Even with its main output off, a server power module must supply 2 A at 12 V, and 18 V for its own controllers on the mains side, through a small flyback converter. This transformer is the barrier between mains and output there and needs reinforced insulation. Measured from its middle, the board has four 1.1 mm holes at 9.5 mm along, −8, −3, 3.5 and 8 across, and two at −9.5 mm along, −5 and 2 across. An insulating wall stands at −11.3 mm across and a larger transformer at 11.5; yearly need, 200,000.

At 2 A × 12 V = 24 W plus a little for the bias winding, a small ferrite core is enough, so a catalogue EF20 is bought wound to order.

Its bobbin base is 24 × 20 mm. The 20 mm side goes across the gap of 22.8 mm between wall and neighbour and leaves over 1 mm at each side. The winding stands out of the ferrite frame and reaches 17 mm above the board.

Primary and bias windings share the four leads on one side, since both belong to the mains circuit. The 12 V winding has the two on the other. The rows are 19 mm apart, which keeps the barrier under the bobbin free of pins. All six leads are 0.8 mm thick and pass a 1.6 mm board by 1 mm.

The model, in OpenSCAD:

```openscad
// Auxiliary transformer. A bobbin's base, the ferrite frame, and the taped winding that stands out of it.

$fn = 96;

BOARD_T = 1.6;
AUX_LEADS = [
    for (y = [-8, -3, 3.5, 8]) [9.5, y, 1.1],
    for (y = [-5, 2]) [-9.5, y, 1.1]
];

module leads(places, top = 1, length = BOARD_T + 1) {
    for (p = places)
        translate([p[0], p[1], -length])
            cylinder(r = p[2] / 2 - 0.15, h = top + length);
}

module base() {
    translate([-12, -10, 0])
        cube([24, 20, 3]);
}

module frame() {
    translate([0, 0, 9.5])
        cube([19, 20, 10], center = true);
}

module winding() {
    translate([0, 0, 9.5])
        rotate([0, 90, 0])
            cylinder(r = 7.5, h = 13, center = true);
}

union() {
    base();
    frame();
    winding();
    leads(AUX_LEADS);
}
```
